Needed: 200,000 outer shells a year for a toy robot's right shin. All positions are (y, z), aft and up from the floor, with w outward from the seam.

- Knee (-3, 91.3): the thigh's tongue has its face at w = 8, a wall 1.8 mm thick and a 6.25 mm hole; turns ±9.4°.
- Ankle (15.5, 31): the foot's hub has its face at w = 16.3 and a 6.25 mm hole; turns 3.0° one way and 2.4° the other.
- Thigh and foot are ABS too; knee, ankle and link pin are greased with silicone grease.
- Link in the seam, 2.4 mm thick, with a 3.6 mm eye at (-14.4, 79).
- Second link in the seam, also 2.4 mm thick, to be cleared: runs from the thigh at (4.8, 94) to the motor housing at (-0.3, 72.5).
- Inner shell: screw tubes at (-10.3, 46.7), (-4.3, 82) and (20, 46.7), registering 2.4 mm past the seam, for 2.3 x 8 mm tapping screws; a bore for the end of the link's pin at (-14.4, 79), starting 1.4 mm past the seam.
- Spring, 4.8 mm across, ends at (-12.2, 56.5) and pushes forward and down at 40° with up to 5 N.
- Motor housing: comes up from the foot to about z = 69 at up to w = 11.5, and to z = 77 within w = 8.
- Trim panel: 2.4 mm pegs at (1, 44) and (7, 56).

The shell is a hollow cover that must also be the knee's and ankle's bearing, so I mould the pivots into it. ABS at 1.8 mm is stiff enough for the spring's 5 N and costs little at this volume.

Round ears of about 19 mm at the knee and 20 mm at the ankle carry pegs that taper to 5.95 mm at the tip. The knee peg reaches 2.8 mm past the tongue's face, right through its 1.8 mm wall. The pegs are hollow to keep their walls thin and avoid sinks. Face gaps are 0.3 mm at the knee and 0.25 mm at the ankle.

A 3.4 mm pin for the link crosses the seam by 3.9 mm, to be held at both ends. The spring rests on a shelf set square to its 40° line, with a lip below.

The inside is left open from below for the motor housing. Outside, a seat 0.25 mm deep with a raised rim frames the panel. Three posts with pilot holes take screws from the hidden side.

CAD program (build123d, mm):

```python
"""Right shin outer.

X is the brief's y (aft) and Y its z (up from the floor). The functions build the shell with w along +Z;
the last line mirrors it, so in the result w runs along -Z.
"""

import math
from functools import cache
from typing import NamedTuple
from build123d import *

WALL, THIN = 1.8, 1.5  # walls of the shin and of its instep
DRAFT, PIN_DRAFT, SEAM_DRAFT = 1.0, 0.5, 2.5
RECESS = 0.25
RIM_H = 0.8
PILOT_D = 1.9
CLEAR_D = 2.6
BOSS_D, WELL_D, TUBE_D, WELL_FLOOR, REGISTER = 5.0, 5.0, 7.6, 2.0, 1.0
RIB = 1.1
LEAD_IN = 0.4
PEG_HOLE = 2.6
OUTER = "outer"
INNER = "inner"
KNEE = (-3, 91.3)
ANKLE = (15.5, 31)
THIGH_LINK = ((-7.2, 138), (-14.4, 79))  # the rod in the pelvis, and the pin on the shin
LINK_PIN = 3.4
LINK_ROOM = 1.4
LINK_CORE = 1.5
PIVOT_D = 6
SPRING_AT = (-12.2, 56.5)
SPRING_LEAN = 40
SPRING_D = 4.8
TONGUE, TONGUE_W = [(-16.5, 96), (-16.5, 84.6), (-11, 84.6), (-8.5, 86.7), (0, 86.7), (2, 84.3), (9.4, 84.3), (9.4, 96)], 8
SHIN = [(34.8, -13.6, 22, 18, 15.5, 0.72), (38, -14.8, 24, 19.8, 17.2, 0.72), (46, -15.6, 25.5, 20.5, 17.9, 0.7), (56, -16.4, 24.6, 20.2, 17.9, 0.7), (68, -17.8, 21.8, 18.7, 17.2, 0.74),
        (78, -19.4, 15.5, 16.8, 16.5, 0.79), (86.4, -21, 13.4, 15.6, 15.8, 0.82)]
KNEE_EAR_D, KNEE_EAR_W = 19, 17.4
ANKLE_EAR_D, ANKLE_EAR_W, ANKLE_HUB_W = 20, {OUTER: 23.4, INNER: 21}, {OUTER: 16.3, INNER: 14.2}
SHIN_SCREWS, SHIN_REACH = [(-10.3, 46.7), (-4.3, 82), (20, 46.7)], LINK_ROOM + REGISTER  # their tubes end beside the links
SHIN_PANEL = [(6.2, 73), (-7.6, 40, 1.5), (0.6, 37, 2), (8, 44, 4), (15, 45.5, 1.5), (14.5, 51), (11, 64, 10)]
SHIN_BEVEL = 1.4
SHIN_PANEL_W, SHIN_PANEL_PEGS = 18, [(1, 44), (7, 56)]
INSTEP = [(36, -20.4, 6, 10.6, 0.6), (38, -20.1, 6, 10.3, 0.6), (40.5, -19.2, 5, 9.2, 0.6), (43, -17.6, 3, 7, 0.6), (45.2, -14.6, 0, 3.2, 0.6)]


def turned(point, about, angle):
    a, du, dv = math.radians(angle), point[0] - about[0], point[1] - about[1]
    return about[0] + du * math.cos(a) - dv * math.sin(a), about[1] + du * math.sin(a) + dv * math.cos(a)


def rectangle(u0, u1, v0, v1, radius=0):
    return [(u0, v0, radius), (u1, v0, radius), (u1, v1, radius), (u0, v1, radius)]


def outline(corners, grow=0.0):
    """A polygon of (u, v) or (u, v, radius), moved outward by grow."""
    points = [Vector(c[0], c[1]) for c in corners]
    hand = math.copysign(1, sum(a.cross(b).Z for a, b in zip(points, points[1:] + points[:1])))
    ends, edges = [], []
    for k, corner in enumerate(corners):
        before, after = (points[k] - points[k - 1]).normalized(), (points[(k + 1) % len(points)] - points[k]).normalized()
        bend = math.atan2(before.cross(after).Z, before.dot(after))
        out = (before - after).normalized() * math.copysign(1, bend)
        point = points[k] + out * (hand * grow / math.cos(bend / 2))
        if len(corner) > 2 and corner[2]:
            radius = max(corner[2] + grow * math.copysign(1, bend * hand), 0.15)
            run = radius * math.tan(abs(bend) / 2)
            ends.append((point - before * run, point - (before - after).normalized() * (radius / math.cos(bend / 2) - radius), point + after * run))
        else:
            ends.append((point,))
    for this, following in zip(ends, ends[1:] + ends[:1]):
        edges += [Edge.make_three_point_arc(*this)] if len(this) == 3 else []
        edges.append(Edge.make_line(this[-1], following[0]))
    return Wire(edges)


def prism(corners, w0, w1, grow=0.0, draft=DRAFT):
    """The outline at w0, narrowing toward w1 by the draft; a negative draft widens it."""
    taper = abs(w1 - w0) * math.tan(math.radians(draft))
    return Solid.make_loft([Pos(Z=w0) * outline(corners, grow), Pos(Z=w1) * outline(corners, grow - taper)], ruled=True)


def post(at, d, w0, w1, draft=PIN_DRAFT, edge=0.0):
    """A round boss, pin or hole of diameter d at w0, narrowing toward w1, where its edge may be broken."""
    r1, way = d / 2 - abs(w1 - w0) * math.tan(math.radians(draft)), math.copysign(1, w1 - w0)
    return spun([(0, w0), (d / 2, w0), *([(r1, w1 - way * edge), (r1 - edge, w1)] if edge else [(r1, w1)]), (0, w1)], at)


def funnel(at, d, w0, w1, edge=LEAD_IN, draft=PIN_DRAFT):
    """A hole with a lead-in at its mouth w0, narrowing to diameter d at w1."""
    r, way = d / 2 + lean(abs(w1 - w0), draft), math.copysign(1, w1 - w0)
    return spun([(0, w0 - way * 0.1), (r + edge + 0.1, w0 - way * 0.1), (r, w0 + way * edge), (d / 2, w1), (0, w1)], at)


def spun(profile, at=(0, 0)):
    """A profile of (radius, w) turned about the pull."""
    return Solid.revolve(Face(Plane.XZ * outline(profile)), 360, Axis.Z).moved(Pos(*at))


def evenly(rows, count):
    """Rows at even steps, on curves that pass through the given ones and never overshoot them."""
    steps = [math.hypot(b[0] - a[0], max(abs(q - p) for p, q in zip(a[1:4], b[1:4]))) for a, b in zip(rows, rows[1:])]
    rates = [[(q - p) / h for p, q in zip(a, b)] for a, b, h in zip(rows, rows[1:], steps)]
    slopes = [rates[0], *([2 * p * q / (p + q) if p * q > 0 else 0 for p, q in zip(a, b)] for a, b in zip(rates, rates[1:])), rates[-1]]
    out = []
    for i in range(count):
        s, k = i * sum(steps) / (count - 1), 0
        while k < len(steps) - 1 and s > steps[k]:
            s, k = s - steps[k], k + 1
        t, h = s / steps[k], steps[k]
        out.append([(1 + 2 * t) * (1 - t) ** 2 * a + t * (1 - t) ** 2 * h * p + t * t * (3 - 2 * t) * b + t * t * (t - 1) * h * q for a, b, p, q in zip(rows[k], rows[k + 1], slopes[k], slopes[k + 1])])
    return out


def skin(rows, grow=0.0, along="v", open_ends=(False, False), crest=None, base=0.0):
    """Half of a smooth body over the seam, lofted through rows of (station, from, to, depth, fullness) and moved out by grow.
    Its sides and ends lean in by the seam's draft. An open end runs 1 past the body's, for the room inside a shell."""
    rows, wires, slant = evenly(rows, min(2 * len(rows) + 2, 24)), [], math.tan(math.radians(SEAM_DRAFT))
    first, last = rows[0][0], rows[-1][0]
    for k, (s, a0, a1, depth, full) in enumerate(rows):
        near, far = rows[max(k - 1, 0)], rows[min(k + 1, len(rows) - 1)]
        slopes = [(far[i] - near[i]) / (far[0] - near[0]) for i in (1, 2, 3)]
        fades = [max(0, 1 - abs(s - end) / min(12, (last - first) / 2)) ** 2 for end in (first, last)]
        shift = (-1 if open_ends[0] else -grow) * fades[0] + (1 if open_ends[1] else grow) * fades[1]
        g0, g1, gw = (grow * min(math.hypot(1, m), 1.5) + way * m * shift * (abs(m) < 1 or (1 / abs(m)) ** 2) for m, way in zip(slopes, (-1, 1, 1))) if grow else (0, 0, 0)
        middle = (a0 + a1) / 2 if crest is None else crest
        a0, a1, depth = min(a0 - g0, middle - 0.3 * (middle - a0)), max(a1 + g1, middle + 0.3 * (a1 - middle)), max(depth + gw, 0.3 * depth)
        shear, rise = slant * (1 - 2 * (s - first) / (last - first)), base + full * (depth - base)
        inset = min(slant * rise, 0.4 * (1 - full) * min(a1 - middle, middle - a0) + 0.05)
        poles = [(a0, base), (a0 + inset, rise), (middle + full * (a0 - middle), depth), (middle, depth), (middle + full * (a1 - middle), depth), (a1 - inset, rise), (a1, base)]
        poles = [(a, s + shift + shear * w, w) if along == "v" else (s + shift + shear * w, a, w) for a, w in poles]
        arch = Edge.make_bspline(poles, [0, 0, 0, 0, 1, 1, 1, 2, 2, 2, 2], 3) if crest else Edge.make_bspline(poles[:3] + poles[4:], [0, 0, 0, 0, 1, 1, 2, 2, 2, 2], 3)
        wires.append(Wire([arch, Edge.make_line(poles[-1], poles[0])]))
    return Solid.make_loft(wires)


def room(rows, wall=WALL, **options):
    return skin(rows, -wall, base=-0.5, **options)


def limb_rows(rows, half):
    return [(v, u0, u1, outer if half == OUTER else inner, full) for v, u0, u1, outer, inner, full in rows]


def height(solid, at):
    """How far the solid's top lies over the seam at a point."""
    return max(point.Z for point, _ in solid.find_intersection_points(Axis((*at, 0), (0, 0, 1))))


class Moulding(NamedTuple):
    form: Part  # what the cavity gives
    hollow: Part  # what the core takes out of it
    spigots: tuple = ()  # what reaches across the parting
    land: Part = None  # the core's side of the parting, where that isn't the seam


@cache
def shot(moulding):
    with BuildPart() as piece:
        add(moulding.form)
        add(moulding.hollow, mode=Mode.SUBTRACT)
        if moulding.spigots:
            add(list(moulding.spigots))
    return piece.part


def moulded(moulding, *mirrors):
    piece = shot(moulding)
    for plane in mirrors:
        piece = mirror(piece, about=plane)
    return piece


def boss(at, d=BOSS_D, start=-1.0):
    return post(at, d, start, 36, -PIN_DRAFT)


def web(at, angle, length=9, start=0.6, wide=RIB):
    """A rib that ties a boss to the wall beside it."""
    return prism([turned((at[0] + u, at[1] + v), at, angle) for u, v in ((0, -wide / 2), (length, -wide / 2), (length, wide / 2), (0, wide / 2))], start, 36, draft=-PIN_DRAFT)


def pilot(at, depth, reach=REGISTER):
    return post(at, PILOT_D, -reach - 0.5, min(depth, 14 - reach))


def spigot(at, reach=REGISTER, start=0.3):
    """The end of a screw's boss, which registers in the tube of the other half."""
    return post(at, BOSS_D + lean(start + reach, PIN_DRAFT), start, -reach, edge=0.3).cut(pilot(at, start + 1, reach))


def well(at, reach=REGISTER):
    return post(at, WELL_D, reach + WELL_FLOOR, 45, -PIN_DRAFT)


def socket(at, reach=REGISTER):
    """The register and the screw's hole at the end of a tube."""
    r, top = BOSS_D / 2 + 0.08, reach + WELL_FLOOR + 0.5
    return spun([(0, reach - 3.5), (r + lean(3.5), reach - 3.5), (r, reach), (CLEAR_D / 2 + lean(2.5), reach), (CLEAR_D / 2, top), (0, top)], at)


def lean(depth, draft=DRAFT):
    return depth * math.tan(math.radians(draft))


def trim_rim(rows, corners, level, width, **options):
    return prism(corners, -1, 34, grow=width + lean(level)).intersect(skin(rows, RIM_H, **options))


def trim_seat(rows, corners, level, floor=-1.0, **options):
    return prism(corners, floor - 0.15, 40, grow=0.3 - lean(level - floor, PIN_DRAFT), draft=-PIN_DRAFT).cut(skin(rows, -RECESS, base=-1.5, **options))


def ear_dish(at, d, w):
    """The ring that is sunk in the face of a joint's boss."""
    return spun([(0.2 * d, w + 1), (0.2 * d, w - 0.15), (0.22 * d, w - 0.6), (0.28 * d, w - 0.6), (0.31 * d, w + 0.01), (0.31 * d, w + 1)], at)


def link_seat(at, half):
    return boss(at, LINK_PIN + (1.4 if half == OUTER else 2.4), LINK_ROOM)


def link_pin(at, cored=True):
    pin = post(at, LINK_PIN + 0.03, LINK_ROOM + 0.5, -LINK_ROOM - 2.5, edge=LEAD_IN / 2 if cored else LEAD_IN)
    return pin.cut(link_core(at, LINK_ROOM + 1)) if cored else pin


def link_core(at, depth):
    return post(at, LINK_CORE, -LINK_ROOM - 3, depth)


def link_bore(at, depth):
    return funnel(at, LINK_PIN + 0.1, LINK_ROOM, depth)


@cache
def shin(half):
    rows, top, bottom = limb_rows(SHIN, half), SHIN[-1][0], SHIN[0][0]
    inside, ankle_w, hub_w = room(rows, open_ends=(True, False)), ANKLE_EAR_W[half], ANKLE_HUB_W[half] + 0.25
    pin, (_, front, *_), nest = THIGH_LINK[1], SHIN[-1], SPRING_D / 2 + 0.6
    at_spring = Pos(*SPRING_AT) * Rot(0, 0, SPRING_LEAN)
    with BuildPart() as form:
        add([skin(rows), skin(INSTEP)])
        add(prism([(front - 3, top - SHIN_BEVEL - 3), (front + SHIN_BEVEL + 1, top + 1), (front - 3, top + 1)], -0.5, 14, draft=-5), mode=Mode.SUBTRACT)
        if half == OUTER:
            add(trim_rim(rows, SHIN_PANEL, SHIN_PANEL_W, 1.7))
            add(trim_seat(rows, SHIN_PANEL, SHIN_PANEL_W), mode=Mode.SUBTRACT)
        add(post(KNEE, KNEE_EAR_D + 0.3, 0, KNEE_EAR_W, DRAFT, 1.2))
        add(post(ANKLE, ANKLE_EAR_D + 1.1, 0, ankle_w, 1.7, 1.2))
        add([ear_dish(KNEE, KNEE_EAR_D, KNEE_EAR_W), ear_dish(ANKLE, ANKLE_EAR_D, ankle_w)], mode=Mode.SUBTRACT)
        if half == INNER:
            add([well(at, SHIN_REACH) for at in SHIN_SCREWS], mode=Mode.SUBTRACT)
    with BuildPart() as hollow:
        add(inside)
        add([post(KNEE, KNEE_EAR_D - 2.2, -0.5, KNEE_EAR_W - WALL, 2), prism(rectangle(KNEE[0] - 6.6, KNEE[0] + 6.6, top - 4, top + 2), -0.5, SHIN[-1][3] - WALL - 0.2), post(ANKLE, ANKLE_EAR_D - 2, -0.5, ankle_w - WALL, 2)])
        add(prism(rectangle(TONGUE[0][0] - 1.9, TONGUE[-1][0] + 1.9, top - 3, top + 20), -0.5, TONGUE_W + 0.3))
        add([prism(rectangle(0, 32, bottom - 20, bottom + 0.6), -0.5, hub_w), prism(rectangle(-16, 2, bottom - 20, bottom + 1), -0.5, INSTEP[0][3] + 1)])
        add(room(INSTEP, THIN, open_ends=(True, False)))
        add([post(KNEE, PIVOT_D - 0.05, TONGUE_W - WALL - 1, 30, -DRAFT), post(ANKLE, PIVOT_D - 0.05, hub_w - WALL - 1.2, 30, -DRAFT), link_seat(pin, half)], mode=Mode.SUBTRACT)
        add([post(KNEE, PIVOT_D - 2.4, 0, KNEE_EAR_W - WALL, DRAFT), post(ANKLE, PIVOT_D - 2.3, 0, ankle_w - WALL, DRAFT)])
        add(at_spring * prism([(-1.4, 9), (-1.4, -nest - RIB), (1.6, -nest - RIB), (1.6, -nest), (0, -nest), (0, 9)], 0, 25, draft=-PIN_DRAFT), mode=Mode.SUBTRACT)  # the spring's shelf
        ties = [web(at, angle, start=LINK_ROOM + 0.1) for at, angle in zip([*SHIN_SCREWS[::2], pin], (180, 0, 190))]
        if half == OUTER:
            add([*[boss(at) for at in SHIN_SCREWS], *ties], mode=Mode.SUBTRACT)
            add([*[pilot(at, height(inside, at) - 0.5, SHIN_REACH) for at in SHIN_SCREWS], link_core(pin, height(inside, pin) - 1), *[post(at, PEG_HOLE, 12, 25, 0) for at in SHIN_PANEL_PEGS]])
        else:
            add([*[boss(at, TUBE_D, LINK_ROOM) for at in SHIN_SCREWS], *ties], mode=Mode.SUBTRACT)
            add([*[socket(at, SHIN_REACH) for at in SHIN_SCREWS], link_bore(pin, height(inside, pin) - 1)])
    return Moulding(form.part, hollow.part, (*[spigot(at, SHIN_REACH) for at in SHIN_SCREWS], link_pin(pin)) if half == OUTER else ())


result = moulded(shin(OUTER), Plane.XY)
```
